A drone carries 10 litres of crop spray between splayed legs. x is across, y rearward, z up from the ground, in mm.

- The floor rests at z = 133 on rings at x = ±48, y = ±62.
- Four M5 side bolts reach its surface at x = ±164, y = ±62, z = 226, pointing in and 23° down, square to the legs, whose axes lie 24 further out. Each may carry 200 N.
- On top, M5 screws at x = ±107, y = -44 and 84, z = 322 hold a battery tray, 155 wide, hanging 28 deep. The pack slides out rearward.
- The filler neck sits at y = -255, z = 327, over a 50 hole. The outlet needs a 22 hole at y = -5, z = 120.
- It must drain fully, slosh little and never leak at a fixing.
- 100 a year.

HDPE stands crop chemicals, and rotomoulding makes a closed hollow body from a cheap mould, which suits 100 a year. The process wants an even wall and soft corners, so the wall is 3 mm and the outer edges are rounded to 16.

The flanks lean 23° with the legs, which gives 341 mm of width at the belt. A well in the roof, 176 mm wide and open to the rear, takes the tray. It is 130 mm deep, far more than the tray needs, so the tank holds about 11 litres to the brim and 10 have little free surface to slosh. Its floor falls 1° to the rear and lets rain run out.

A sump, 13 mm below the tops of the rings, gathers the last liquid at the outlet. The floor falls at least 2° to it from all sides, because 1 mm of spray left standing on 370 cm² of level floor would be 37 ml. Only where it rests on the four rings does it have level pads, 24 mm across, which stand up to 2.4 mm above the floor round them. 1 mm of spray on their 18 cm² is 1.8 ml. The neck stands on a raised boss.

Each fixing has a blind socket, 9 mm wide and 14 deep, for a threaded insert, with the wall closed behind it. 200 N on one is 200 / (9 × 14) = 1.6 MPa. Grooves run down the lower flanks and cheeks.

CAD program (CadQuery, mm):

```python
"""Tank."""

from math import atan2, copysign, cos, radians, sqrt, tan
import cadquery as cq

TRACK, LEG_Y, SPLAY = 558, 62, 23
FOAM_D = 34
SKID_Z = FOAM_D / 2
FITTING_D = 26
TANK_BOLT = 237
TANK_GAP = 24
BAR_Z = 120
TANK_WALL, TANK_ROUND, TANK_EDGE = 3, 16, 6
TANK_FLOOR, TANK_BELT, TANK_TOP = BAR_Z + FITTING_D / 2, 208, 322
FLOOR_FALL = 2  # to the sump; the floor still clears the front cross bar by 1.6
CARRIER_X, REST_PAD = 48, (22, 12, 6)  # rings under the floor, and the level pad over each: radius at foot and top, height
WELL_W, WELL_NOSE_W, WELL_Y, WELL_Z, WELL_FALL, WELL_DRAFT = 176, 88, (-204, -110, 240), 192, 1, 2
GROOVE_R, GROOVES = 14, [((163, -68, 181), (115, -68, 137)), ((102, -193, 290), (91, -188, 313))]  # ends of their axes: down each lower flank, and in each cheek
NECK_Y = -255
NECK_D = 70
FILLER_HOLE, BOSS_Z, BOSS_BLEND = 50, 327, 3  # the neck is welded on a boss of the tank
SUMP_Y = -5
SUMP_TOP = (140, 80)
SUMP_BOTTOM = (48, 44)
SUMP_H = 13
OUTLET_HOLE = 22
INSERT_D = 9
INSERT_L = 14
BATTERY_Y = 20
TRAY_BOLTS = (214, 128)


def leg_x(z):
    return TRACK / 2 - (z - SKID_Z) * tan(radians(SPLAY))


def tank_side(z):
    """Half width of the tank's flanks, which run parallel to the legs, less the edge radius."""
    return leg_x(z) - (TANK_GAP + TANK_ROUND) / cos(radians(SPLAY))


LOW, HIGH = TANK_FLOOR + TANK_ROUND, TANK_TOP - TANK_ROUND
# The floor falls from front and rear to a valley over the sump; each run is the distance in y from the corners at LOW.
FRONT_Z, REAR_Z, VALLEY_Z = (LOW + run * tan(radians(FLOOR_FALL)) for run in (53, 24, -95.5))
TANK_CORNERS = [(66, -168, FRONT_Z), (90, -115, LOW), (90, 76, LOW), (66, 100, REAR_Z), (40, -19.5, VALLEY_Z),
                (74, -250, TANK_BELT), (tank_side(TANK_BELT), -95, TANK_BELT), (tank_side(TANK_BELT), 125, TANK_BELT), (96, 186, TANK_BELT),
                (18, -312, 266), (20, -300, 286), (tank_side(HIGH), -100, HIGH), (tank_side(HIGH), 88, HIGH), (80, 120, HIGH)]
SIDES = [cq.Location(), cq.Location((0, 0, 0), (0, 0, 180))]  # right, left
LEANING = cq.Location((TRACK / 2, 0, SKID_Z), (0, -SPLAY, 0))
LEGS = [s * LEANING * cq.Location((0, y, 0)) for s in SIDES for y in (-LEG_Y, LEG_Y)]


def grid(size):
    return [(x * size[0] / 2, y * size[1] / 2) for x in (1, -1) for y in (1, -1)]


FLANK_INSERTS = [leg * cq.Location((-TANK_GAP, 0, TANK_BOLT), (0, 90, 0)) for leg in LEGS]
TRAY_INSERTS = [cq.Location((x, y + BATTERY_Y, TANK_TOP)) for x, y in grid(TRAY_BOLTS)]


def placed(tool, places):
    """A copy of the tool at each place."""
    return cq.Workplane().pushPoints(places).eachpoint(lambda place: tool.moved(place))


def convex_hull(corners):
    """The faceted solid round these corners."""
    points = [cq.Vector(*corner) for corner in corners]
    facets = {}
    for i, a in enumerate(points):
        for j, b in enumerate(points[:i]):
            for c in points[:j]:
                normal = (b - a).cross(c - a)
                if normal.Length < 1e-6:
                    continue
                normal = normal.normalized()
                heights = [(p - a).dot(normal) for p in points]
                if max(heights) < 1e-6 or min(heights) > -1e-6:
                    facets[tuple(n for n, h in enumerate(heights) if abs(h) < 1e-6)] = normal
    faces = []
    for indices, normal in facets.items():
        ring = [points[n] for n in indices]
        middle = sum(ring, cq.Vector(0, 0, 0)) * (1 / len(ring))
        plane = cq.Plane(middle, ring[0] - middle, normal)

        def bearing(point):
            local = plane.toLocalCoords(point)
            return atan2(local.y, local.x)

        faces.append(cq.Face.makeFromWires(cq.Wire.makePolygon(sorted(ring, key=bearing), close=True)))
    return cq.Solid.makeSolid(cq.Shell.makeShell(faces))


def rounded(corners, radius):
    """The faceted solid round these corners and their mirror images, with all edges rounded."""
    hull = convex_hull([(way * x, y, z) for x, y, z in corners for way in (1, -1)])
    shells = cq.Workplane(obj=hull).shell(radius).shells().vals()
    outer = max(shells, key=lambda s: s.BoundingBox().DiagonalLength)
    return cq.Workplane(obj=cq.Solid.makeSolid(outer))


def tank_well(grow):
    """Its walls have draft, and its floor falls to the rear, so that rain runs out."""
    lean, (front, knee, end), corners = tan(radians(WELL_DRAFT)), WELL_Y, []
    for width, y, ahead in ((WELL_NOSE_W, front + TANK_ROUND, 1), (WELL_W, knee, 0), (WELL_W, end, 0)):
        for z in (WELL_Z + TANK_ROUND - y * tan(radians(WELL_FALL)), TANK_TOP + 40):
            corners.append((width / 2 - TANK_ROUND + (z - TANK_TOP) * lean, y - ahead * (z - TANK_TOP) * lean, z))
    return rounded(corners, TANK_ROUND + grow)


def rod(start, end, radius):
    """A round rod with ball ends."""
    run = cq.Vector(*end) - cq.Vector(*start)
    x_dir = run.cross(cq.Vector(0, 1, 0)).normalized() * copysign(1, start[0] * run.z)
    length, diagonal = run.Length, radius * sqrt(0.5)
    return (
        cq.Workplane(cq.Plane(start, x_dir, x_dir.cross(run)))
        .moveTo(0, -radius)
        .threePointArc((diagonal, -diagonal), (radius, 0))
        .lineTo(radius, length)
        .threePointArc((diagonal, length + diagonal), (0, length + radius))
        .close()
        .revolve(360, (0, 0), (0, 1))
    )


def joint(body, before, tool):
    """The edges of the body along which the tool met the skin it had before."""
    skin, solid = before.shells().val(), tool.val()

    def on_both(edge):
        middle = cq.Vertex.makeVertex(*edge.positionAt(0.5).toTuple())
        return solid.distance(middle) < 0.01 and skin.distance(middle) < 0.01

    return body.edges().filter(on_both)


def tank_body(inset):
    """The tank's solid, `inset` under its skin: a faceted body with rounded edges, well and grooves, a boss for the filler neck, a sump and the pads on which it rests."""
    hollows = [tank_well(inset), *(rod(*((way * x, y, z) for x, y, z in ends), GROOVE_R + inset) for ends in GROOVES for way in (1, -1))]
    body = rounded(TANK_CORNERS, TANK_ROUND - inset)
    for hollow in hollows:
        body = joint(body.cut(hollow), body, hollow).fillet(TANK_EDGE - inset)

    boss = cq.Workplane(origin=(0, NECK_Y, BOSS_Z - inset)).circle(NECK_D / 2 + 2 - inset).extrude(-40)
    body = joint(body.union(boss), body, boss).fillet(BOSS_BLEND + inset)
    body = body.faces(">Z").edges().chamfer(1.5)

    bottom, top = (
        cq.Sketch().rect(size[0] - inset / 2, size[1] - inset).vertices().fillet(12)
        for size in (SUMP_BOTTOM, SUMP_TOP)
    )
    sump = (
        cq.Workplane(origin=(0, SUMP_Y, TANK_FLOOR - SUMP_H + inset))
        .placeSketch(bottom, top.moved(cq.Location((0, 0, SUMP_H + 1))))
        .loft()
    )
    body = body.union(sump)

    foot, head, height = REST_PAD
    pad = cq.Solid.makeCone(foot, head, height, cq.Vector(0, 0, TANK_FLOOR + inset - height))
    return body.cut(placed(pad, grid((2 * CARRIER_X, 2 * LEG_Y))))


def tank_room():
    """The inside, less the bosses that grow over the sockets' pins."""
    boss = (
        cq.Workplane()
        .circle(INSERT_D / 2 + TANK_WALL)
        .extrude(-(INSERT_L + TANK_WALL))
        .faces("<Z")
        .edges()
        .fillet(TANK_WALL)
    )
    return tank_body(TANK_WALL).cut(placed(boss.val(), FLANK_INSERTS + TRAY_INSERTS))


skin, room = tank_body(0), tank_room()
filler = cq.Workplane(origin=(0, NECK_Y, BOSS_Z)).circle(FILLER_HOLE / 2).extrude(-6)
outlet = cq.Workplane(origin=(0, SUMP_Y, TANK_FLOOR - SUMP_H)).circle(OUTLET_HOLE / 2).extrude(6)
socket = cq.Workplane().circle(INSERT_D / 2).extrude(-INSERT_L)

result = skin.cut(room).cut(filler).cut(outlet).cut(placed(socket.val(), FLANK_INSERTS + TRAY_INSERTS))
```
